This post stands on the hitch beam of a pushed landscape rake and holds the rear end of the top link, which keeps the rake from tipping. Datum: the beam's top surface under the post's centreline. The beam is 80 mm wide there and falls toward the rear at 21.5°.

The link's ball centre is 252 mm up and 53 mm ahead. A lug plate lies on top of the post with its underside 12 mm above the ball's centre; a second one joins the front face below the ball. The link pulls forward with 5.4 kN. A web plate props the front face up to 114 mm. Two spring-loaded channels rest flat against the post's sides, 40 mm apart, and an M12 bolt through both crosses the post 188 mm up. Rain and washing are normal. Quantity: 300 a year.

The channels want two flat sides 40 mm apart, so I take 40 × 40 × 4 mm box section in S235. It is sawn and drilled, then painted with the hitch.

Above the web the link's pull has a lever of 138 mm: 5.4 kN × 138 mm = 745 N·m. The section's modulus is about 5,800 mm³, so the stress is 128 MPa against a yield of 235.

The foot is cut at 21.5° to sit on the sloping beam. The top is square, 264 mm up, which puts the upper lug at its height. The spring bolt's 13 mm hole runs from side to side at mid-width, where fore-and-aft bending stresses the walls least.

The beam closes the post's foot, so water that gets in at the bolt's hole would collect there. A 6 mm cross hole 8 mm above the foot lets nearly all of it out.

The model, in OpenSCAD:

```openscad
// Rear post, drawn lying down: from the datum, +x runs up the post and +z points ahead.

$fn = 96;

// box sections
TUBE = 50;
SMALL = 40;
WALL = 4;
CORNER = 6;

M12_HOLE = 13;
BEAM_Z = 30;
KNEE_X = 267;
SLOPE = 21.5;
REAR_POST_X = 365;
REAR_POST_TOP = 282;
DRAIN_D = 6;
DRAIN_AT = 8;
REAR_POST_FOOT = BEAM_Z + TUBE / 2 / cos(SLOPE) - (REAR_POST_X - KNEE_X) * tan(SLOPE);
CHANNEL_Z = 206;

module rounded_rect(w, h, r) {
    offset(r = r)
        square([w - 2 * r, h - 2 * r], center = true);
}

// Box section along x from 0 to length; the top of its start leans toward +x by this angle.
module mitred_box(w, h, wall, length, start) {
    lean = h * tan(start);

    difference() {
        translate([-h, 0, 0])
            rotate([90, 0, 90])
                linear_extrude(length + h)
                    difference() {
                        rounded_rect(w, h, CORNER);
                        rounded_rect(w - 2 * wall, h - 2 * wall, CORNER - wall);
                    }

        // waste
        rotate([90, 0, 0])
            linear_extrude(2 * w, center = true)
                polygon([[-2 * h, -h], [-lean, -h], [lean, h], [-2 * h, h]]);
    }
}

// Hole across the post, through both side walls.
module cross_hole(x, d) {
    translate([x, 0, 0])
        rotate([90, 0, 0])
            cylinder(d = d, h = 2 * SMALL, center = true);
}

foot = REAR_POST_FOOT;
top = REAR_POST_TOP;
mitre = SLOPE;

difference() {
    mitred_box(SMALL, SMALL, WALL, top - foot, mitre);
    cross_hole(CHANNEL_Z - foot, M12_HOLE); // channel hole
    cross_hole(DRAIN_AT, DRAIN_D); // drain
}
```
